On the back of a duck-shaped treat toy a ring joins the clear dome to the body. With heights from the floor on the dome's axis, the two body halves close round it in a hole 90.6 mm across at height 61, have skins 2 mm thick that curve about a level axis at height 43 with some 50 mm radius and round off in front as a ball centred 3.5 mm ahead of the dome's axis, and give it a shelf at 60.9 on each side. The dome, 80 mm across, seats at 94.5 and has three lugs, 14 degrees long and 2.3 mm high, reaching 41.8 mm radius; it locks by 20 degrees anticlockwise, and a pet must not undo it. An 80 mm hopper lifts out through the ring, treats pass down its front in a way 30 mm wide, and the toy may be lifted by its dome, 3.5 N. Yearly need: 100,000.

The collar has to be held without screws, take a bayonet, and leave its middle clear. It is one ABS moulding with a 1.6 mm wall, 90.2 mm across at the bottom and topped at height 100.

Front and back, a thin flange follows the inside of the body's skin. Once the halves close, it can't lift out, and 3.5 N is nothing to it.

At the top a lip of 40.3 mm radius guides the dome and lets the hopper through. Its underside, at height 97, stands 0.2 mm over the lugs. Three gaps in the lip admit them. Behind each locked lug a round detent overlaps it by 0.3 mm, and a rib ends the turn. Lip, detents and ribs are all open from below, so a plain core forms them.

Two short cheeks, 30 mm apart, carry the sides of the treats' way on to the front wall, so nothing lodges beside it.

CAD program (build123d, mm):

```python
"""Collar."""

import math
from functools import cache
from build123d import *

WALL = 2.0  # of the outer mouldings
THIN = 1.5  # of the inner mouldings
RIB = 1.2
DRAFT, FINE_DRAFT = 1.0, 0.6  # degrees: for flange and end stops; for wall and cheeks
PLAY = 0.2
BODY_Z = 43
RUMP_X, RUMP_R, HEAD_X, HEAD_R = -50.5, 49.5, 3.5, 50.5  # the two ball ends
FEET_RIB = 1
PORT_W = 30
COLLAR_R, COLLAR_TOP, COLLAR_EDGE = 45.1, 100, 4
COLLAR_WALL, COLLAR_Z, COLLAR_LIP_Z, FLANGE_R, FLANGE_X = 1.6, 61, 97, 48, (-24, 40)
DOME_R = 40
DOME_PLAY = 0.3
DOME_Z, LUGS, LUG_R, LUG_ARC, LUG_H, LOCK_AT, LOCK_TURN = 94.5, 3, 41.8, 14, 2.3, 272, 20
DETENT_D, DETENT_BITE = 2.4, 0.3
UP = (0, 0, 1)
DOWN = (0, 0, -1)
THROUGH = 70  # a length that passes right through a piece
BODY_AXIS = Axis((0, 0, BODY_Z), (1, 0, 0))


def tan(degrees):
    return math.tan(math.radians(degrees))


def polar(r, degrees, centre=(0, 0)):
    return centre[0] + r * math.cos(math.radians(degrees)), centre[1] + r * math.sin(math.radians(degrees))


def post(base, way, length, d, draft=0.0):
    """A round boss or hole, d across at its base. Draft narrows it along the way."""
    plane = Plane(base, z_dir=way)
    return Solid.make_cone(d / 2, d / 2 - length * tan(draft), length, plane) if draft else Solid.make_cylinder(d / 2, length, plane)


def bar(base, way, length, wide, high, draft=0.0):
    """A rib or slot along Y or Z, wide in X and high in the third axis at its base. Draft narrows it along the way."""
    plane, less = Plane(base, x_dir=(1, 0, 0), z_dir=way), 2 * length * tan(draft)
    return Solid.make_loft([Wire.make_rect(wide, high, plane), Wire.make_rect(wide - less, high - less, plane.offset(length))], ruled=True)


def facing_up(sketch):
    face = sketch.face()
    return face if face.normal_at().Z > 0 else -face


def outline(corners, inset=0.0):
    """A face through corners (x, y, radius), drawn in by inset."""
    with BuildSketch() as sketch:
        with BuildLine():
            Polyline([c[:2] for c in corners], close=True)
        make_face()
        for x, y, radius in corners:
            if radius:
                fillet(sketch.vertices().sort_by_distance((x, y, 0))[0], radius)
        if inset:
            offset(amount=-inset, kind=Kind.INTERSECTION)
    return facing_up(sketch)


def ring_sector(r0, r1, start, end, centre=(0, 0)):
    with BuildSketch() as sketch:
        with BuildLine():
            CenterArc(centre, r1, start, end - start)
            CenterArc(centre, r0, start, end - start)
            Line(polar(r0, start, centre), polar(r1, start, centre))
            Line(polar(r0, end, centre), polar(r1, end, centre))
        make_face()
    return facing_up(sketch)


def arc_block(r0, r1, middle, arc, z0, z1):
    return Solid.extrude(ring_sector(r0, r1, middle - arc / 2, middle + arc / 2).moved(Pos(0, 0, z0)), (0, 0, z1 - z0))


def radial_rib(r0, r1, angle, z0, z1, thick, draft):
    return bar(((r0 + r1) / 2, 0, z0), UP if z1 > z0 else DOWN, abs(z1 - z0), r1 - r0, thick, draft).rotate(Axis.Z, angle)


@cache
def side_view(inset):
    """The outline of rump, barrel and head."""
    lean = 90 + math.degrees(math.asin((HEAD_R - RUMP_R) / (HEAD_X - RUMP_X)))
    rump, head = (RUMP_X, BODY_Z), (HEAD_X, BODY_Z)
    with BuildSketch() as sketch:
        with BuildLine():
            CenterArc(rump, RUMP_R - inset, lean, 360 - 2 * lean)
            CenterArc(head, HEAD_R - inset, -lean, 2 * lean)
            for side in (-1, 1):
                Line(polar(RUMP_R - inset, side * lean, rump), polar(HEAD_R - inset, side * lean, head))
        make_face()
    return sketch.sketch


@cache
def capsule(inset, arc=180):
    """Rump, barrel and head: the near half, or all round."""
    with BuildPart() as part:
        with BuildSketch(Plane.XZ):
            add(side_view(inset))
            split(bisect_by=Plane.XZ.offset(-BODY_Z), keep=Keep.BOTTOM if arc == 180 else Keep.TOP)
        revolve(axis=BODY_AXIS, revolution_arc=arc)
    return part.part


STOP_TURN = LOCK_TURN + LUG_ARC / 2 + 1.5  # the rib at the end of each lug's way; the dome locks the way the treats whirl
DETENT_TURN = LOCK_TURN - LUG_ARC / 2 - 1.3  # just behind the locked lug


def collar_radius(z):
    return COLLAR_R - (z - COLLAR_Z) * tan(FINE_DRAFT)


def lock_places(turn):
    return [LOCK_AT + turn + k * 360 / LUGS for k in range(LUGS)]


lip, bore, high = DOME_R + DOME_PLAY, collar_radius(COLLAR_LIP_Z) - COLLAR_WALL, COLLAR_TOP - COLLAR_Z
with BuildPart() as flange:
    # lies under the shells' skin, in front and behind
    add(post((0, 0, COLLAR_Z), UP, high, 2 * FLANGE_R, 2 * DRAFT))
    add(post((0, 0, COLLAR_Z), UP, high, 2 * COLLAR_R - COLLAR_WALL, FINE_DRAFT), mode=Mode.SUBTRACT)
    add(bar((sum(FLANGE_X) / 2, 0, COLLAR_Z), UP, high, FLANGE_X[1] - FLANGE_X[0], 2 * THROUGH, -DRAFT), mode=Mode.SUBTRACT)
    add(capsule(WALL + PLAY, 360), mode=Mode.INTERSECT)
with BuildPart() as cheeks:
    # carry the cheeks of the hopper's throat on to the wall
    rise = COLLAR_LIP_Z + 0.5 - COLLAR_Z
    add([bar((DOME_R, side * (PORT_W + RIB) / 2, COLLAR_Z), UP, rise, COLLAR_R / 3, FEET_RIB, -FINE_DRAFT) for side in (-1, 1)])
    add(post((0, 0, COLLAR_Z), UP, rise, 2 * COLLAR_R - COLLAR_WALL, FINE_DRAFT), mode=Mode.INTERSECT)
    add(post((0, 0, COLLAR_Z + rise), DOWN, rise, 2 * lip + PLAY, -FINE_DRAFT), mode=Mode.SUBTRACT)
with BuildPart() as part:
    with BuildSketch(Plane.XZ):
        add(outline([
            (COLLAR_R, COLLAR_Z, 0), (collar_radius(COLLAR_TOP), COLLAR_TOP, COLLAR_EDGE), (lip, COLLAR_TOP, 2 * PLAY), (lip, COLLAR_LIP_Z, 0),
            (bore, COLLAR_LIP_Z, 0), (COLLAR_R - COLLAR_WALL, COLLAR_Z, 0),
        ]))
    revolve(axis=Axis.Z)
    add(flange.part)
    add(capsule(WALL + PLAY + COLLAR_WALL, 360), mode=Mode.SUBTRACT)
    for at in lock_places(0):
        # each lug's entry, detent and end stop
        add(arc_block(DOME_R, LUG_R + DOME_PLAY, at, LUG_ARC + 1.5, COLLAR_LIP_Z - 1, COLLAR_TOP + 1), mode=Mode.SUBTRACT)
        add(post((*polar(LUG_R - DETENT_BITE + DETENT_D / 2, at + DETENT_TURN), DOME_Z + PLAY / 2), UP, LUG_H + 3 * PLAY, DETENT_D))
        add(radial_rib(lip + 0.5, bore + 0.6, at + STOP_TURN, DOME_Z, COLLAR_LIP_Z + 0.5, THIN, -DRAFT))
    add(cheeks.part)

result = part.part
```
